Behind the round column of a robot arm's base, this box shields the supply connector and a small circuit board from knocks; it carries no arm load. With x measured back from the column's axis and z up from the bench, it stands on a plate at z 24 with M4 screws at x 92, 30 mm to each side, that reach in 7 mm, and it meets the 160 mm column, whose cable window is 66 mm wide from z 60 up. A rear panel, 116 wide and 118 high, beds at x 103 with four M4 screws 51 mm to each side of centre at z 37 and 139, and its electrics reach 46 mm sideways and 52 mm up and down from z 88. The arm turns above z 173, an M4 bonding screw must be reachable outside, and 200 boxes are needed yearly for dry rooms.

The front has to follow the column while the back gives a flat bed for the panel. One milled 6061 block does both without welds, and needs no tooling for 200 a year.

The front is hollowed to 160.4 mm, 0.2 mm clear of the column. The cavity is 111 mm square with 5.5 mm side walls and runs right through to the column, so cables pass straight to its window. Bosses of 4.5 mm radius stay in the corners for the panel's screws. The backup cell on the panel, whose lower end reaches 45 mm sideways and 52 mm down, sets their size: with bosses of 5.5 mm radius it would run about 0.1 mm into the rounded corner beside one of them. At 4.5 mm the corner clears the cell by 0.8 mm, and 2.5 mm is left round each M4 thread.

The floor is 8.5 mm thick and threaded through, which suits screws that reach in 7 mm. The roof is 11.5 mm thick because its side and rear edges carry an 8 mm chamfer. That still leaves 3.5 mm above the cavity at the rear; a 5.5 mm roof would be cut through there.

The bonding screw's thread goes through one side wall. The box is anodised, and that film insulates, so the thread and a spot 10 mm across round its outer end are masked beforehand and stay bare; otherwise the strap would have no sure contact. This costs a plug and a masking dot for each box, and in dry rooms the bare spot can stay as it is.

CAD program (CadQuery, mm):

```python
"""Connector box."""

import math
import cadquery as cq


def both(*points):
    """The points and their images across X."""
    return [(x, side * y) for x, y in points for side in (1, -1)]


SCREW = {4: (0.7, 3.3)}  # pitch, tap drill
FOOT_T = 24
COLUMN_D = 160
BOX_X, BOX_W, BOX_TOP, BOX_BEVEL = 103, 122, 155, 8
BOX_SCREWS = both((92, 30))
PANEL_Z = 88
PANEL_SCREWS = both((-51, 51), (51, 51))
BOND_AT, BOX_WALL = (70, 66), 5.5  # the screw in the box's side, for a bonding strap to the bench; its thread and a spot 10 across round its outer end are masked from the anodising


def room(plane, core, boss_at, boss_r, corner):
    """A pocket's outline as a cutter of radius corner leaves it: its centre keeps within core, and clear of the bosses."""
    clear = boss_r + corner
    end = boss_at - math.sqrt(clear**2 - (boss_at - core) ** 2)
    mid = boss_at - clear / math.sqrt(2)
    return (
        plane.moveTo(core, -end)
        .lineTo(core, end)
        .threePointArc((mid, mid), (end, core))
        .lineTo(-end, core)
        .threePointArc((-mid, mid), (-core, end))
        .lineTo(-core, -end)
        .threePointArc((-mid, -mid), (-end, -core))
        .lineTo(end, -core)
        .threePointArc((mid, -mid), (core, -end))
        .close()
        .offset2D(corner, "arc")
    )


PANEL_PLANE = cq.Workplane("YZ", origin=(BOX_X, 0, PANEL_Z))

half = BOX_W / 2
back = math.sqrt((COLUMN_D / 2) ** 2 - half**2) + 1.5
foot = cq.Workplane("XY", origin=(0, 0, FOOT_T))

box = (
    foot.center((back + BOX_X) / 2, 0)
    .rect(BOX_X - back, BOX_W)
    .extrude(BOX_TOP - FOOT_T)
    .faces(">Z")
    .edges("not <X")
    .chamfer(BOX_BEVEL)
)
box = box.cut(foot.circle((COLUMN_D + 0.4) / 2).extrude(BOX_TOP - FOOT_T))
box = box.cut(room(PANEL_PLANE, 49, 51, 4.5, 6.5).extrude(-BOX_X))  # the bosses leave room for the backup cell's end

# Threads; the tap drill goes on for 3 pitches in the panel's bosses.
pitch, tap_drill = SCREW[4]
box = box.cut(PANEL_PLANE.pushPoints(PANEL_SCREWS).circle(4 / 2).extrude(-8))
box = box.cut(PANEL_PLANE.pushPoints(PANEL_SCREWS).circle(tap_drill / 2).extrude(-8 - 3 * pitch))
box = box.cut(foot.pushPoints(BOX_SCREWS).circle(4 / 2).extrude(PANEL_Z - 55.5 - FOOT_T))
box = box.cut(
    cq.Workplane("XZ", origin=(0, -half, 0)).moveTo(*BOND_AT).circle(4 / 2).extrude(-BOX_WALL)
)

result = box
```
